This housing is the tilting hand of a robot's wrist. It swings between two cheeks and holds the drive of the tool flange.

Datum: where the tilt axis (y) crosses the flange axis (x).
- Reducers seat at y = 55 and x = 110 mm: spigot 100 mm, reaching 18 mm in; flange 133 mm; twelve M5 on a 120 mm circle.
- At y = −56 to −65: ball bearing 55 × 72 × 9 mm, with a 55 × 63 × 5 mm seal inboard.
- Gear sleeve along x: 55 mm spigot from x = 30 to 53, then a 76 mm flange with four M4 on a 66 mm circle.
- Cheeks at y = −70 and 81.
- Position gauges, on the far side: a holder on a flat at y = −68, with two M5 at x = 103, z = ±7; and a notch pin, 8 mm across and 12 mm long, pressed in flush with y = −66 at x = 64, z = 0.
- Rubber stops, 40 mm across, at radius 88 and y = −48.5, meet it at ±120° with up to 29 kN.
- At ±126.5° it must clear a sleeve end at x = −112, |z| ≤ 31.
- Peak torque 610 N m. Oil inside.
- 400 a year.

Two crossing drives share one oil room and must stay square to each other. A single casting holds both: A356, sand-cast round one core, with the reducer and bearing seats bored on the mill.

Behind the tilt axis the body is a half round of 74 mm radius, so its back needs no more room as it swings. The far side is at y = −66, with a pad for the position gauge at −68, which still clears the cheek by 2 mm. The front narrows to a near-round about 134 mm across, just larger than the reducer's flange; at full tilt the body passes the sleeve end by about 2 mm.

The stops meet a cast lug with flanks at z = ±54. Notches beside it let them in, and 29 kN over nearly all of a 40 mm face is only about 24 MPa.

Twelve M5 screws at 9 kN and friction of 0.15 hold 12 × 9,000 × 0.15 × 0.06 = 970 N m, above the peak. An M10 oil plug is on the near side.

The part in FreeCAD (millimetres):

```python
"""Tilt housing."""

import math
import FreeCAD as App
import Part
from FreeCAD import Vector

X, Y, Z = Vector(1, 0, 0), Vector(0, 1, 0), Vector(0, 0, 1)


def polar(r, angle):
    return r * math.cos(math.radians(angle)), r * math.sin(math.radians(angle))


def circle_of(pcd, count, start=0.0):
    return tuple(polar(pcd / 2, start + 360 * k / count) for k in range(count))


def facing(at, out):
    """The placement at a point that looks along out."""
    x_dir = Y if abs(out.y) < 1e-9 < abs(out.x) else X if abs(out.x) < 1e-9 else Z
    return App.Placement(at, App.Rotation(x_dir, out.cross(x_dir), out, "ZXY"))


def spread(at, out, spots):
    """A flat pattern laid on that plane, and the way out."""
    return [facing(at, out).multVec(Vector(u, v, 0)) for u, v in spots], out


PITCH = {4: 0.7, 5: 0.8, 10: 1.5}
DRAFT = 2
STOCK = 3
LEAD_IN = 0.8
BOND = 0.03
NOTCH_D = 8
NOTCH_L = 12
HOLDER_SCREWS = [(-40, -7), (-40, 7)]

HAND_FLANGE_D, HAND_BODY_D, HAND_PCD, HAND_COUNT = 133, 100, 120, 12
B6811 = (55, 72, 9)
TRUNNION_SEAL = (55, 63, 5)
SHORT_SLEEVE = 58
SLEEVE_D = 55
SLEEVE_FLANGE = 76
SLEEVE_FLANGE_T = 5
SLEEVE_SCREWS = circle_of(66, 4, 45)
A5_SEAT_Y, A6_SEAT_X = 55, 110
# x, far, near, bottom, top and the four corner radii
TILT_ROWS = [
    (0, -66, 68, -74, 74, 5, 10, 10, 5),
    (35, -66, 68, -74, 74, 8, 16, 16, 8),
    (75, -66, 68, -72, 72, 48, 48, 48, 48),
    (100, -67, 67, -68, 68, 64, 64, 64, 64),
    (113, -67, 67, -67, 67, 64.5, 64.5, 64.5, 64.5),
]
A5_LUG = 54
A5_LUG_X = (64, 108)
A5_LUG_Y = -26
A5_GAUGE_X, A6_GAUGE_X, HOLDER_PAD_Y, TILT_PLUG = 64, 143, -68, (84, 18)
TILT_FAR, TILT_ROOM_D, TILT_SLEEVE_X = TILT_ROWS[0][1], 58, SHORT_SLEEVE - SLEEVE_FLANGE_T
# round machined faces and bores: the floor, the way out, diameter, height, and where the lead-in lies
TILT_SEATS = [
    (Vector(A6_SEAT_X, 0, 0), X, 146, 10, 0),
    (Vector(A6_SEAT_X - 20, 0, 0), X, HAND_BODY_D, 30, 20),
    (Vector(TILT_SLEEVE_X, 0, 0), X, SLEEVE_FLANGE + 1, 50, 0),
    (Vector(12, 0, 0), X, SLEEVE_D, 50, TILT_SLEEVE_X - 12),
    (Vector(0, A5_SEAT_Y, 0), Y, HAND_FLANGE_D + 1, 20, 0),
    (Vector(0, A5_SEAT_Y - 19, 0), Y, HAND_BODY_D, 30, 19),
    (Vector(0, TILT_FAR + 10, 0), -Y, B6811[1] + BOND, 20, 10),
    (Vector(0, TILT_FAR + 12, 0), -Y, 66, 20, 0),
    (Vector(0, TILT_FAR + 12 + TRUNNION_SEAL[2], 0), -Y, TRUNNION_SEAL[1], 20, 0),
    (Vector(A6_GAUGE_X + HOLDER_SCREWS[0][0], HOLDER_PAD_Y, 0), -Y, 40, 6, 0),
]
HAND_CIRCLE = circle_of(HAND_PCD, HAND_COUNT, 180 / HAND_COUNT)
PLUG_AT = Vector(TILT_PLUG[0], TILT_ROWS[0][2], TILT_PLUG[1])
# spots, the way out, diameter, depth, kind, and a counterbore (d, depth)
TILT_HOLES = {
    "A5 case": (*spread(Vector(0, A5_SEAT_Y, 0), Y, HAND_CIRCLE), 5, 12.5, "tap", None),  # 4 of wall is left to the sleeve's counterbore
    "A6 case": (*spread(Vector(A6_SEAT_X, 0, 0), X, HAND_CIRCLE), 5, 13, "tap", None),
    "sleeve": (*spread(Vector(TILT_SLEEVE_X, 0, 0), X, SLEEVE_SCREWS), 4, 9, "tap", None),
    "holder": (*spread(Vector(A6_GAUGE_X, HOLDER_PAD_Y, 0), -Y, HOLDER_SCREWS), 5, 8, "tap", None),
    "notch": ([Vector(A5_GAUGE_X, TILT_FAR, 0)], -Y, NOTCH_D - 0.03, NOTCH_L, "ream", None),
    "plug": ([PLUG_AT], Y, 10, 14, "tap", (17, 3)),
    "oil way": ([PLUG_AT], Y, 6, 39, "drill", None),
}


def spun(points, at=Vector(0, 0, 0), out=Z):
    """Revolves a section of points (r, z)."""
    corners = [Vector(r, 0, z) for r, z in points]
    face = Part.Face(Part.makePolygon(corners + corners[:1]))
    return face.revolve(Vector(0, 0, 0), Z, 360).transformed(facing(at, out).toMatrix())


def seats(shape, table):
    for at, out, d, height, lead in table:
        r = d / 2
        wall = [(r, lead - LEAD_IN), (r + LEAD_IN, lead), (r + LEAD_IN, lead + 0.5), (r, lead + 0.5)] if lead else []
        shape = shape.cut(spun([(0, 0), (r, 0), *wall, (r, height), (0, height)], at, out))
    return shape


def drilled(d, depth, kind):
    """The drill's size, and how deep its full diameter goes."""
    if kind == "ream":
        return round(d - (0.2 if d < 13 else 0.5), 1), depth + 0.5
    if kind == "drill":
        return d, depth
    return round(d - PITCH[d] + 0.01, 1), depth + 2 * PITCH[d]


def holes(shape, table):
    tools = []
    for spots, out, d, depth, kind, sink in table.values():
        core, deep = drilled(d, depth, kind)
        mouth = [(sink[0] / 2, 1), (sink[0] / 2, -sink[1]), (d / 2, -sink[1])] if sink else [(d / 2, 1)]
        if kind == "drill":
            end = [(d / 2, -depth - 1), (0, -depth - 1)]
        else:
            end = [(d / 2, -depth), (core / 2, -depth), (core / 2, -deep), (0, -deep - 0.3 * core)]
        tools += [spun([(0, 1), *mouth, *end], spot, out) for spot in spots]
    return shape.cut(tools)


def section(x, far, near, bottom, top, *radii):
    """A rounded outline across x, with draft from the parting at y = 0."""
    a, b, c, d = radii
    lean, skew = math.tan(math.radians(DRAFT)), 1 / math.cos(math.radians(DRAFT))
    corners = [
        (near - a, top, a, 0, 90 - DRAFT),
        (far + b, top, b, 90 + DRAFT, 180),
        (far + c, bottom, c, 180, 270 - DRAFT),
        (near - d, bottom, d, 270 + DRAFT, 360),
    ]
    arcs = []
    for y, z, r, start, end in corners:
        centre = Vector(x, y, z - math.copysign(abs(y) * lean + r * skew, 179 - start))
        arcs.append([centre + Vector(0, *polar(r, t)) for t in (start, (start + end) / 2, end)])
    edges = []
    for k, ridge in enumerate(([Vector(x, 0, top)], [], [Vector(x, 0, bottom)], [])):
        line = [arcs[k][2], *ridge, arcs[(k + 1) % 4][0]]
        edges.append(Part.Arc(*arcs[k]).toShape())
        edges += [Part.LineSegment(p, q).toShape() for p, q in zip(line, line[1:])]
    return Part.Wire(edges)


def even(rows, step=20):
    """Rows at even steps, on curves that pass through the given ones and never overshoot them."""
    spans = [b[0] - a[0] for a, b in zip(rows, rows[1:])]
    rates = [[(v - u) / h for u, v in zip(a, b)] for a, b, h in zip(rows, rows[1:], spans)]
    slopes = [rates[0], *([2 * p * q / (p + q) if p * q > 0 else 0 for p, q in zip(a, b)] for a, b in zip(rates, rates[1:])), rates[-1]]
    count = max(round(sum(spans) / step), 8)
    for i in range(count + 1):
        s, k = i * sum(spans) / count, 0
        while k < len(spans) - 1 and s > spans[k]:
            s, k = s - spans[k], k + 1
        t, h = s / spans[k], spans[k]
        yield [(1 + 2 * t) * (1 - t) ** 2 * a + t * (1 - t) ** 2 * h * p + t * t * (3 - 2 * t) * b + t * t * (t - 1) * h * q for a, b, p, q in zip(rows[k], rows[k + 1], slopes[k], slopes[k + 1])]


def body(rows):
    """A smooth solid through rows."""
    return Part.makeLoft([section(*row) for row in even(rows)], True, False, False, 8)


def barrel(row, way):
    """The half round that closes a body at x = 0."""
    upper = Part.makeBox(2, 400, 200, Vector(-1, -200, 0))
    half = Part.Face(section(*row)).common(upper).Faces[0]
    return half.revolve(Vector(0, 0, 0), Vector(0, way, 0), 180)


def rounded(x_min, x_max, z_min, z_max, r, y):
    """A rounded rectangle in x and z."""
    centres = [(x_max - r, z_max - r), (x_min + r, z_max - r), (x_min + r, z_min + r), (x_max - r, z_min + r)]
    arcs = []
    for k, (x, z) in enumerate(centres):
        rims = [polar(r, 90 * k + t) for t in (0, 45, 90)]
        arcs.append([Vector(x + u, y, z + v) for u, v in rims])
    edges = []
    for k in range(4):
        edges.append(Part.Arc(*arcs[k]).toShape())
        edges.append(Part.LineSegment(arcs[k][2], arcs[(k + 1) % 4][0]).toShape())
    return Part.Wire(edges)


def drafted(x_min, x_max, z_min, z_max, r, y, length, taper):
    """A rounded block that runs along -y and narrows by the taper."""
    g = -length * math.tan(math.radians(taper))
    start = rounded(x_min, x_max, z_min, z_max, r, y)
    end = rounded(x_min - g, x_max + g, z_min - g, z_max + g, r + g, y - length)
    return Part.makeLoft([start, end], True, True)


def tilt_room():
    across = spun([(0, TILT_FAR - 1), (TILT_ROOM_D / 2, TILT_FAR - 1), (TILT_ROOM_D / 2, A5_SEAT_Y - 17), (47, A5_SEAT_Y - 17), (47, A5_SEAT_Y + 2), (64, A5_SEAT_Y + 2), (64, 70), (0, 70)], out=Y)
    along = spun([(0, 0), (24, 0), (24, TILT_SLEEVE_X + 2), (36, TILT_SLEEVE_X + 2), (36, A6_SEAT_X - 18), (47, A6_SEAT_X - 18), (47, A6_SEAT_X + 4), (0, A6_SEAT_X + 4)], out=X)
    return across.fuse(along).removeSplitter()


def cast_tilt_housing():
    housing = body(TILT_ROWS).fuse(barrel(TILT_ROWS[0], -1)).removeSplitter()

    # the buffers enter here
    edge = A5_LUG + 0.8
    for z in (-edge - 40, edge):
        notch = drafted(A5_LUG_X[0], A5_LUG_X[0] + 80, z, z + 40, 3, A5_LUG_Y, 50, -DRAFT)
        housing = housing.cut(notch)

    # the stop lug
    stop = drafted(A5_LUG_X[0] - 10, A5_LUG_X[1], -edge, edge, 4, A5_LUG_Y, A5_LUG_Y - TILT_FAR - 1, DRAFT)
    housing = housing.fuse(stop).removeSplitter()

    # the pad for the gauge holder
    height = 12 + STOCK
    pad = Part.makeCone(15, 15 - height * math.tan(math.radians(DRAFT)), height, TILT_SEATS[-1][0] + Vector(-2, 12, 0), -Y)
    housing = housing.fuse(pad).removeSplitter()

    return housing.cut(tilt_room())


housing = cast_tilt_housing()
housing = seats(housing, TILT_SEATS)
housing = holes(housing, TILT_HOLES)

result = housing.removeSplitter()
Part.show(result)
```
